- Carries a mitre gear at one end and a driven hub at the other, inside a robot's wrist. Two work at right angles, so 800 are needed a year.
- Datum: the point where both shafts' axes meet; z runs along this shaft.
- Gear: bore 10 mm with a 3 mm keyway, from z = 12 to 30. A 0.5 mm shim lies behind it.
- Bearings: two of 12 × 24 × 6 mm, at z = 30.5 to 36.5 and 56 to 62, with a loose spacer and shim between their inner rings.
- Hub: bore 14 mm with a 5 mm keyway. It starts at z = 64, and its end washer sits at z = 76.5.
- Torque: 5.7 Nm at peak, reversing. Speed: about 4500 rpm.
- Tooth force: about 470 N across the shaft, near z = 13.
- Greased and enclosed.

One collar locates everything. It is 15.5 mm across, from z = 62 to 64. A screw in the gear's end pulls gear, shims, bearings and spacer against one side; a screw in the other end pulls the hub against the other.

For that the shaft must stop short of what it clamps. It begins at z = 13, 1 mm inside the gear, and ends at 76, half a millimetre inside the hub. The ends are tapped M4 and M5.

The diameters follow the bores: 10, 12 and 14 mm. The gear overhangs, so the worst place is the step at z = 31: 470 N × 18 mm = 8.5 Nm, or 87 MPa in a 10 mm shaft. The load reverses every turn and the step is sharp, which is why I use heat-treated 42CrMo4.

The shaft is turned from bar. Both keyways lie on the same side and are milled in one holding.

The part in OpenSCAD (millimetres):

```openscad
// Bevel shaft.

$fn = 96;

PLAY = 0.04; // of a pilot in its bore, on the diameter
LEAD_IN = 0.5;

// the servo's shaft
SERVO_SHAFT = 14;
SERVO_SHAFT_L = 21;
SERVO_KEY = [5, 5, 10]; // width, height, length

CASE_Y = 55;
MITRE_BACK = 30;
MITRE_FRONT = 12;
MITRE_BORE = 10;
SHIM_T = 0.5;
SHAFT_BEARING = [12, 24, 6];
SHAFT_BEARINGS_AT = [MITRE_BACK + SHIM_T, 56];
SHAFT_COLLAR = 64;
SHAFT_END = CASE_Y + SERVO_SHAFT_L;

GEAR_KEY_DEPTH = 1.8; // DIN 6885, in the shaft
PULLEY_KEY_DEPTH = 3;
C = LEAD_IN;
BEARING_A = SHAFT_BEARINGS_AT[0];
BEARING_B = SHAFT_BEARINGS_AT[1];
BEARING_END = BEARING_B + SHAFT_BEARING[2];
PULLEY_BORE = SERVO_SHAFT;
MITRE_KEY = [3, 3, 10];
MITRE_KEY_Z = 22;
PULLEY_KEY_Z = (SHAFT_COLLAR + SHAFT_END) / 2;
SHAFT_START = MITRE_FRONT + 1;
COLLAR_OD = 15.5;

gear = MITRE_BORE - PLAY / 2;
journal = SHAFT_BEARING[0];
end = PULLEY_BORE - PLAY / 2;

// Revolves an outline of [diameter, z] about z.
module turned(outline) {
    rotate_extrude()
        polygon([for (p = outline) [p[0] / 2, p[1]]]);
}

// A tapped hole that goes down from z = 0; the thread stands at its major diameter.
module tapped_hole(d, depth, core, pitch, tip = 140) {
    drilled = depth + 3 * pitch; // the depth of the drill's full diameter
    point = core / 2 / tan(tip / 2);
    turned([[0, 1], [d, 1], [d, -depth], [core, -depth], [core, -drilled], [0, -drilled - point]]);
}

// A keyway along the shaft, open to +x.
module key_slot(d, key, depth, z) {
    translate([d / 2 - depth, 0, z])
        rotate([0, 90, 0])
            linear_extrude(d)
                hull()
                    for (s = [-1, 1])
                        translate([s * (key[2] - key[0]) / 2, 0])
                            circle(d = key[0]);
}

difference() {
    turned([
        [0, SHAFT_START],
        [gear - 2 * C, SHAFT_START],
        [gear, SHAFT_START + C],
        [gear, BEARING_A + 0.5],
        [journal - 2 * C, BEARING_A + 0.5],
        [journal, BEARING_A + 0.5 + C],
        [journal, BEARING_END],
        [COLLAR_OD, BEARING_END],
        [COLLAR_OD, SHAFT_COLLAR],
        [end, SHAFT_COLLAR],
        [end, SHAFT_END - C],
        [end - 2 * C, SHAFT_END],
        [0, SHAFT_END]
    ]);

    key_slot(MITRE_BORE, MITRE_KEY, GEAR_KEY_DEPTH, MITRE_KEY_Z);
    key_slot(PULLEY_BORE, SERVO_KEY, PULLEY_KEY_DEPTH, PULLEY_KEY_Z);

    // gear screw
    translate([0, 0, SHAFT_START])
        rotate([180, 0, 0])
            tapped_hole(d = 4, depth = 10, core = 3.3, pitch = 0.7);

    // pulley screw
    translate([0, 0, SHAFT_END])
        tapped_hole(d = 5, depth = 9, core = 4.2, pitch = 0.8);
}
```
